Each end of a capillary column, 0.4 mm thick, is sealed by a graphite ferrule that must be driven into a 60 degree cone inside an oven at up to 450 °C. At both ends the cone's mouth is 3.2 mm wide, in the face of a 4.5 mm stem that stands 2 mm out of a stainless M8 x 1 outside thread, 7 mm long; the ferrule has a 3.6 mm cylinder, 1.6 mm long, behind its own 60 degree cone. One end holds helium at 7 bar and the other a vacuum, the joint is made with a spanner at every column change, and 4,000 pieces are needed a year.

The joint is opened often and baked in between, so the nut is brass: it does not seize on a stainless thread as steel can. Turning it from 12 mm hexagon bar gives the spanner flats without milling. Across its corners it measures 13.9 mm.

A 3 mm floor with a 1 mm hole lets the column through and pushes the ferrule. A pocket 3.7 mm wide and 0.8 mm deep centres the ferrule before it meets the cone. Above it, a 7 mm relief makes room for the stem.

With the ferrule just seated, the stem's face stands 1.1 mm from the bottom of the relief. That is the travel left for crushing the graphite. The nut is 13 mm long, so about 6 mm of thread is then engaged.

CAD program (CadQuery, mm):

```python
"""Column nut."""

import math

import cadquery as cq

end = 13
edge = 0.6
flats = 12
# steps (diameter, up to z), from z = 0 upward; the last is threaded, pitch 1
inside = [(1, 3), (3.7, 3.8), (7, 5.3), (8, 13)]

# The outside, with its edges broken
shape = cq.Workplane("XY").circle(13.86 / 2).extrude(end).edges("%CIRCLE").chamfer(edge)

nut = (
    cq.Workplane("XY")
    .polygon(6, flats / math.cos(math.pi / 6))
    .extrude(end)
    .intersect(shape)
)

start = 0
for d, z in inside:
    nut = nut.cut(cq.Workplane("XY", origin=(0, 0, start)).circle(d / 2).extrude(z - start))
    start = z

result = nut
```
